An M12 laser sensor, 55 mm long with 150 mm range and a narrow beam, must look up and tell whether a carton lies over a stop plate before the plate rises. From the outer face of an upright steel sheet (x = 0, x outward, heights above the floor), its beam must meet the carton's underside at x = 51, height 550, passing between the lowered plate (x = 47 to 52, height 402 to 515) and a sill whose edge is at x = 61, height 496 to 499. The sheet has two 4.5 mm holes at height 370, 16 mm apart, open to a screwdriver only from behind; a shelf overhead has its underside at 395 and reaches x = 40, and a housing wall stands at x = 88. It bears only the sensor's weight; make 400 a year.

An upright beam at x = 51 would hit the plate. Upright in the middle of the gap, the 12 mm sensor would touch the plate instead. So I stand the sensor further out and lean it 7° inward. Its beam passes about 3 mm from the plate's top and 3 mm from the sill, and the sensor's body keeps more than 6 mm from the plate.

The bracket makes that angle itself: 3 mm S235, laser-cut, folded 7° short of square, tumbled and zinc-plated. The arm rises outward and passes just over 1 mm under the shelf's edge. A 12.3 mm hole 67.6 mm along it takes the sensor and its two nuts. The arm is 82 mm long and ends about 4 mm from the housing.

The upright leg is 24 mm high and 32 mm wide. Its two holes are tapped M4, because the screws come from behind and nobody could hold nuts here.

The part in build123d (millimetres):

```python
"""Sensor bracket. Origin in the corner under its arm; x points outward."""

from build123d import *

SIDES = (-1, 1)  # right, left
PROFILE = 40
LEG_X = 205
ROLLER_D = 50
ROLLER_PITCH = 82
ROLLER_COUNT = 7
ROLLER_Z = 525
ROLLER_TOP = ROLLER_Z + ROLLER_D / 2
ROLLER_X = [(k - ROLLER_COUNT // 2) * ROLLER_PITCH for k in range(ROLLER_COUNT)]
SENSOR_D = 12
STOP_GAP = 5
STOP_T = 5
STOP_X = ROLLER_X[-1] + ROLLER_D / 2 + STOP_GAP + STOP_T
BRACKET_T = 4
BRACKET_LOW = 362
BRACKET_BACK = LEG_X + PROFILE / 2 + BRACKET_T
EYE_X = STOP_X - 1
EYE_TILT = 7
EYE_BRACKET, EYE_Z, EYE_SCREWS = (82, 32, 3), 386, [(s * 8, 370) for s in SIDES]


def outline(points, plane=Plane.XY):
    """A polygon; a point's third number is the radius of its corner."""
    with BuildSketch() as shape:
        with BuildLine():
            Polyline(*[p[:2] for p in points], close=True)
        make_face()
        for x, y, r in (p for p in points if len(p) > 2):
            fillet(shape.vertices().sort_by_distance((x, y, 0))[0], r)
    return plane * shape.sketch


def folded(points, t, plane):
    """Section of a sheet folded along a line of points, inside radius t; the metal lies to the line's left."""
    ways = [(Vector(b) - Vector(a)).normalized() for a, b in zip(points, points[1:])]
    lefts = [Vector(-w.Y, w.X) * t for w in ways]
    near, far = [points[0]], [tuple(Vector(points[0]) + lefts[0])[:2]]
    for k, p in enumerate(points[1:-1]):
        left = ways[k].cross(ways[k + 1]).Z > 0
        near.append((*p, 2 * t if left else t))
        far.append((*tuple(Vector(p) + (lefts[k] + lefts[k + 1]) / (1 + ways[k].dot(ways[k + 1])))[:2], t if left else 2 * t))
    return outline([*near, points[-1], tuple(Vector(points[-1]) + lefts[-1])[:2], *far[::-1]], plane)


def holes(d, spots, plane=Plane.XY):
    with BuildSketch(plane) as shape:
        with Locations(*spots):
            Circle(d / 2)
    return shape.sketch


EYE_ROOT = BRACKET_BACK + EYE_BRACKET[2]
EYE_ARM = Rot(0, -EYE_TILT, 0)
EYE_SEAT = EYE_ARM * Pos(Plane(EYE_ARM).to_local_coords(Vector(EYE_X - EYE_ROOT, 0, ROLLER_TOP - EYE_Z)).X, 0)

length, width, t = EYE_BRACKET
tip = (EYE_ARM * Pos(length, 0)).position
with BuildPart() as bracket:
    extrude(folded([(0, BRACKET_LOW - EYE_Z), (0, 0), (tip.X, tip.Z)], t, Plane.XZ), amount=width / 2, both=True)
    extrude(holes(SENSOR_D + 0.3, [(0, 0)], Plane(EYE_SEAT)), amount=t, mode=Mode.SUBTRACT)
    extrude(holes(4, [(y, z - EYE_Z) for y, z in EYE_SCREWS], Plane.YZ), amount=-t, mode=Mode.SUBTRACT)

result = bracket.part
```
